Our gantry's beam joins two end shoes and guides a carriage astride it. Shoes and carriage float on one lapped granite base, so the beam carries no carriage weight. Heights are from that base; x (travel) and y (along the beam) are from its middle.

- Shoes: seats at y ±790, housings 300.2 mm wide, M12 screws at x ±100, heights 65 and 132.
- Carriage: side air pads with 10 µm films, faces 300 mm apart, 50 mm high about height 100, reaching y ±600. They push with 300 N.
- On top, at height 170: magnet tracks, M5 at x -34, y ±32, ±288, ±544; stops, M8 at x 36 and 102, y ±664; manifolds, M4 at x -123 and -47, y 760, and x 47 and 123, y -760; a scale tape at x 90.

Keep 15 mm above the base. Room: 20 ± 0.5 °C. Twelve a year.

The flanks are air bearing guides, so they must be flat to a fraction of a 10 µm film and stay so. Granite can be lapped that well, does not rust, and grows at the same rate as the base.

The beam is a plain block of 1,580 x 300 x 138 mm, about 190 kg. Its wide side lies in the direction of the push: 300 N in the middle bends it by 300 x 1,580³ / (48 x 80,000 x 3.1 x 10⁸) = 1 µm. Its sag matters less, because the carriage stands on the base.

It is sawn, drilled and lapped on flanks, ends and top. Nothing touches the underside, 32 mm above the base. The pads run at least 43 mm from the flanks' edges, and 2 mm chamfers keep the long edges from chipping.

Stone holds no thread, so every screw gets a blind hole for a glued stainless insert, 25 mm wide and 35 mm deep for the M12 screws.

CAD program (build123d, mm):

```python
"""Crossbeam. Its z is from its underside, which lies 32 mm above the base."""

from build123d import *

UP = (0, 0, 1)
FRONT = (1, 0, 0)
RIGHT = (0, 1, 0)
LEFT = (0, -1, 0)
MIDDLE = [(0, 0)]


def both(*sizes, about=0):
    return sorted(about + side * size for size in sizes for side in (-1, 1))


def row(pitch, count, about=0):
    return [about + pitch * (k - (count - 1) / 2) for k in range(count)]


def grid(us, vs):
    return [(u, v) for u in us for v in vs]


def around(centres, pattern):
    return [(a + u, b + v) for a, b in centres for u, v in pattern]


def span(size):
    """A span is (from, to), or one size about zero."""
    return sorted(size) if isinstance(size, (tuple, list)) else (-size / 2, size / 2)


INSERT = {4: (12, 20), 5: (12, 16), 6: (12, 20), 8: (16, 25), 12: (25, 35), 16: (30, 45)}  # seat, length
BASE_W = 2600
BASE_T = 225
SPAN = 1991
RAIL_H = 200
RAIL_Y = SPAN / 2
RAIL_EDGE = 2
RAIL_BOLTS = grid([0, *both(1080)], [-42]) + grid(both(540), [42])
BRIDGE_X, BRIDGE_W, BRIDGE_H = -75, 350, 450
COLUMN_T = 150
COLUMN_H = 445
COLUMN_Y = (BASE_W - COLUMN_T) / 2
COLUMN_EYE_Z = 225
COLUMN_BOLTS = grid(both(225), both(48))
COLUMN_INSERTS = grid(both(95), row(172, 3, COLUMN_EYE_Z))
BRIDGE_BOLTS = grid(both(120), [0])
BOARD_L = 1078
BOARD_Y = (BASE_W - BOARD_L) / 2
BOARD_SCREWS = grid([-30, *both(512)], both(190)) + [(-30, 0)]
TOP_SCREWS = grid(both(150), row(1100, 3))
BAR_AT = (1098, 165)
BAR_SCREWS = grid([0], row(315, 4))
STOP_AT = grid(both(1044), both(1214))
STOP_SCREWS = [(40, -64), (-40, 64)]
TRACK_W = 78
SPINE_W = 18
POLE = 32
RAIL_TRACK_L, BEAM_TRACK_L = 24 * POLE, 18 * POLE
SPINE_Y = TRACK_W - SPINE_W / 2
TRACK_BOLTS = grid(row(256, 3), [SPINE_Y])
RAIL_TRACK_Y, RAIL_TRACKS, BEAM_TRACK_X, BEAM_TRACKS = 945, row(RAIL_TRACK_L, 2), 35, row(BEAM_TRACK_L, 2)
BUFFER_SCREWS = grid([22, 48], both(26))
BEAM_BUFFER_SCREWS = grid([-12], both(33))
RAIL_BUFFER, BEAM_BUFFER = (823, 965), (69, 676)
BEAM_W = 300
BEAM_L = 1580
BEAM_H = 138
SHOE_BOLTS = grid(both(100), [33, 100])
MANIFOLD_SCREWS = grid(both(38), [-10])
BEAM_MANIFOLD = (-85, 750)
TABLE = 550
CHUCK_EYES = grid(both(190), [31])
SUPPORT_X = row(1100, 3)
SUPPORT_SCREW_Y = 1034
BACK_SCREWS = grid(both(153, 196), both(198))


def face(out, level, pattern=MIDDLE):
    """Places on the face that looks along out and lies at that coordinate; the pattern gives the other two coordinates."""
    k = [abs(v) for v in out].index(1)
    return [Plane((*p[:k], level, *p[k:]), x_dir=FRONT if k else RIGHT, z_dir=out).location for p in pattern]


def within(frames, places):
    return [frame * place for frame in frames for place in places]


def block(x, y, z, mode=Mode.ADD):
    spans = [span(x), span(y), span(z)]
    with Locations(tuple(low for low, _ in spans)):
        Box(*(high - low for low, high in spans), align=Align.MIN, mode=mode)


def drill(places, diameter, depth):
    with Locations(*places):
        Cylinder(diameter / 2, depth, align=(Align.CENTER, Align.CENTER, Align.MAX), mode=Mode.SUBTRACT)


def seat(places, m):
    """Holes for glued inserts."""
    drill(places, *INSERT[m])


SIDES = [Rot(0, 0, 180), Rot(0, 0, 0)]  # left and right
RAIL_TRACK_PLACES = [Pos(x, RAIL_TRACK_Y - RAIL_Y, RAIL_H) for x in RAIL_TRACKS]
RAIL_BUFFER_PLACES = [Pos(x, RAIL_BUFFER[1] - RAIL_Y, RAIL_H) * turn for x, turn in zip(both(RAIL_BUFFER[0]), SIDES)]
RAIL_TRAY_SCREWS = face(UP, RAIL_H, grid(SUPPORT_X, [SUPPORT_SCREW_Y - RAIL_Y]))
BEAM_TRACK_PLACES = [Pos(BEAM_TRACK_X, y, BEAM_H) * Rot(0, 0, 90) for y in BEAM_TRACKS]
BEAM_BUFFER_PLACES = [Pos(BEAM_BUFFER[0], side * BEAM_BUFFER[1], BEAM_H) * Rot(0, 0, side * 90) for side in (-1, 1)]
BEAM_MANIFOLD_PLACES = [turn * Pos(*BEAM_MANIFOLD, BEAM_H) * Rot(0, 0, 180) for turn in SIDES]
BOARD_PLACES = [Pos(BRIDGE_W / 2, side * BOARD_Y, 0) * Rot(90 - 90 * side, 0, 0) for side in (-1, 1)]
FOCUS_PLACES = [turn * Pos(BRIDGE_W / 2, 0, 0) for turn in SIDES[::-1]]  # front, rear
INSERTS = {
    "Base": [
        (12, within([turn * Pos(0, RAIL_Y) for turn in SIDES], face(UP, BASE_T, RAIL_BOLTS))),
        (16, face(UP, BASE_T, around(grid([BRIDGE_X], both(COLUMN_Y)), COLUMN_BOLTS))),
        (8, face(UP, BASE_T, around([BAR_AT], BAR_SCREWS))),
        (4, face(UP, BASE_T, around(STOP_AT, STOP_SCREWS))),
    ],
    "Rail": [
        (5, within(RAIL_TRACK_PLACES, face(UP, 0, TRACK_BOLTS))),
        (6, within(RAIL_BUFFER_PLACES, face(UP, 0, BUFFER_SCREWS)) + RAIL_TRAY_SCREWS),
    ],
    "Column": [(16, face(UP, COLUMN_H, BRIDGE_BOLTS)), (6, face(RIGHT, COLUMN_T / 2, COLUMN_INSERTS))],
    "Bridge": [
        (8, within(BOARD_PLACES, face(FRONT, 0, BOARD_SCREWS)) + within(FOCUS_PLACES[:1], face(FRONT, 0, BACK_SCREWS))),
        (8, within(FOCUS_PLACES[1:], face(FRONT, 0, BACK_SCREWS))),
        (8, face(UP, BRIDGE_H / 2, TOP_SCREWS)),
    ],
    "Crossbeam": [
        (12, face(LEFT, -BEAM_L / 2, SHOE_BOLTS)),
        (12, face(RIGHT, BEAM_L / 2, SHOE_BOLTS)),
        (5, within(BEAM_TRACK_PLACES, face(UP, 0, TRACK_BOLTS))),
        (8, within(BEAM_BUFFER_PLACES, face(UP, 0, BEAM_BUFFER_SCREWS))),
        (4, within(BEAM_MANIFOLD_PLACES, face(UP, 0, MANIFOLD_SCREWS))),
    ],
    "Chuck": [(12, face(LEFT, -TABLE / 2, CHUCK_EYES)), (12, face(RIGHT, TABLE / 2, CHUCK_EYES))],
}


def insert_seats(piece):
    for m, places in INSERTS[piece]:
        seat(places, m)


with BuildPart() as part:
    block(BEAM_W, BEAM_L, (0, BEAM_H))
    chamfer(part.edges().filter_by(Axis.Y), RAIL_EDGE)
    insert_seats("Crossbeam")

result = part.part
```
